When a circuit breaker opens on a fault, its arc is driven down into a stack of ten of these plates, which cut it into short arcs of roughly 30 V each and cool them; with 2,000,000 breakers a year, that makes 20,000,000 plates. Two upright holders of insulating sheet, 0.8 mm thick with inner faces 11 mm apart, carry the stack in slots 0.9 mm wide and 5.2 mm high at 1.8 mm pitch. Measured from the middle of the slots, housing ledges lie 8.65 mm below and 7.65 mm above, the housing's side walls are 7.5 mm from the middle plane, and the arc arrives from above on that plane.

The plate has to draw the arc in, so it is steel: the arc's own magnetic field pulls it toward iron. A notch open at the top leads it to the middle. The notch is about 7 mm wide at its rounded mouth, narrows to 1.6 mm and is 8 mm deep.

At 1.8 mm pitch, a thickness of 0.8 mm leaves gaps of 1.0 mm. The body measures 11 × 16 mm, which fills the space between the holders and leaves 0.15 mm to the ledges above and below.

A tab 5 mm high on each side passes through the holder's slot. Once both holders are on, the tab's end is staked to a head 1.3 mm thick, which can't go back through the 0.9 mm slot. The heads end 6.8 mm from the middle plane, 0.7 mm inside the housing's wall.

At twenty million a year the plate should cost one press stroke, so it is blanked flat, without bends. Nickel plating keeps the steel from rusting.

The model, in build123d:

```python
"""Splitter plate."""

from build123d import *

SPLITTER_T = 0.8
SPLITTER_HALF = 5.5
HOLDER_L = 19
HOLDER_T = 0.8
TAB_L = 5
SPLITTER_SIDE = [(SPLITTER_HALF, -8.5, 0.6), (SPLITTER_HALF, -TAB_L / 2, 0), (7.1, -TAB_L / 2, 0.4), (7.1, TAB_L / 2, 0.4),
                 (SPLITTER_HALF, TAB_L / 2, 0), (SPLITTER_HALF, 7.5, 0.6), (3.2, 7.5, 0.6), (0.8, 2.5, 1), (0.8, -0.5, 0.7)]
SPLITTER_OUTLINE = SPLITTER_SIDE + [(-x, y, r) for x, y, r in reversed(SPLITTER_SIDE)]


def profile(corners):
    """A polygon from corners (x, y) or (x, y, radius)."""
    with BuildSketch() as sketch:
        with BuildLine():
            Polyline([c[:2] for c in corners], close=True)
        make_face()
        for x, y, radius in [c for c in corners if c[2:] and c[2]]:
            fillet(sketch.vertices().sort_by_distance((x, y))[0], radius)
    return sketch.sketch


def splitter_blank():
    with BuildPart() as plate:
        extrude(profile(SPLITTER_OUTLINE), SPLITTER_T / 2, both=True)
    return plate.part


grip = SPLITTER_HALF + HOLDER_T
with BuildPart() as plate:
    add(splitter_blank())
    Box(2 * grip, HOLDER_L, SPLITTER_T, mode=Mode.INTERSECT)
    with GridLocations(2 * grip + 0.5, 0, 2, 1):  # the tabs, staked over the holders
        Box(0.5, TAB_L, 1.3)

result = plate.part
```
